Please design the lid over the brine filler of a snow-sweeping robot. Caretakers open it with gloves on; it swings 141 degrees and leans on a mast.

Datum: the hinge ridge on the centreline, y forward along the lid, which falls 8 degrees toward the nose. The body's side walls are at x ±210, its nose face at y 245, and the nose corners have a 25 mm radius. The fixed deck ends 1.5 mm behind the ridge.

Three hinges lie on top at x -116, -34 and 116. Each has two 4.5 mm holes, 26 mm either side of its middle, at y 23. A quarter-turn latch sits at (0, 194); its threaded body is 19 mm across with 16 mm flats. A foam strip will be glued underneath along the sides and front, at the sides 192 to 197 mm from the centreline, and rests on ledges in the body. The ridge side has no foam: what drips in there runs off a roof below it into the brine bay, which drains.

It lives in snow and brine at -20 to 40 °C. We build 60 a year.

The ledges and the foam seal the sides and front, so the lid needs no flanges and can be a flat laser-cut blank. The gap at the ridge stays open, and what drips in there drains from the brine bay. I use 2.28 mm 5052 aluminium, powder coated against brine. It weighs about 0.6 kg, which is light enough for one hand, but its edge gives a gloved hand no hold: it is flush at the sides and stands less than 3 mm out at the nose. So a bought pull handle goes on top, with 120 mm between its screws and 40 mm of room for the fingers. It is screwed on from above at x 50 and 170, y 194, to one side of the latch, so that it passes beside the mast when the lid leans back.

The blank is 420 mm wide and runs from y 1.5 to 246, so it covers the walls and leaves 3 mm to the deck at the ridge. Its front corners follow the body's 25 mm radius, and no corner sticks out to catch a sleeve.

Eight 5.4 mm holes take M4 clinch nuts from below, six for the hinges and two for the handle. Their 0.9 mm shanks end inside the sheet, so the hinge leaves and the handle's feet lie flat on top and no loose nut can fall into the brine bay.

The latch opening is a 19.3 mm circle with flats 16.3 mm apart. The flats stop the latch body from turning when its slotted spindle is turned.

CAD program (CadQuery, mm):

```python
"""Lid."""

import cadquery as cq

THIN = 2.28
CLINCH = {3: (4.2, 6.3, 1.5), 4: (5.4, 7.9, 2), 5: (6.4, 8.7, 2)}  # shank, body, height
SIDES = (-1, 1)  # left, right
HALF = 210
NOSE_R = 25
LID_LONG = 246
RIDGE_GAP = 1.5
HINGES_X = (-116, -34, 116)
HINGE_HOLE = (26, 23)
HINGE_HOLE_Y, HINGE_HOLES_X = HINGE_HOLE[1], [x + s * HINGE_HOLE[0] for x in HINGES_X for s in SIDES]
LATCH_Y = 194
HANDLE_HOLES_X = (50, 170)  # beside the latch, clear of the mast when the lid is open


def double_d(d, flats, depth):
    blank = cq.Workplane("XY").rect(flats, d + 2).extrude(-depth)
    return cq.Workplane("XY").circle(d / 2).extrude(-depth).intersect(blank)


lid = (
    cq.Workplane("XY")
    .moveTo(0, (RIDGE_GAP + LID_LONG) / 2)
    .rect(2 * HALF, LID_LONG - RIDGE_GAP)
    .extrude(-THIN)
    .edges("|Z").edges("<Y").fillet(1.5)
    .edges("|Z").edges(">Y").fillet(NOSE_R)
)

lid = (
    lid.cut(
        cq.Workplane("XY")
        .pushPoints([(x, HINGE_HOLE_Y) for x in HINGE_HOLES_X])
        .circle(CLINCH[4][0] / 2)
        .extrude(-THIN)
    )
    .cut(  # pull handle
        cq.Workplane("XY")
        .pushPoints([(x, LATCH_Y) for x in HANDLE_HOLES_X])
        .circle(CLINCH[4][0] / 2)
        .extrude(-THIN)
    )
    .cut(double_d(19.3, 16.3, THIN).translate((0, LATCH_Y, 0)))  # cam lock cut-out
)

result = lid
```
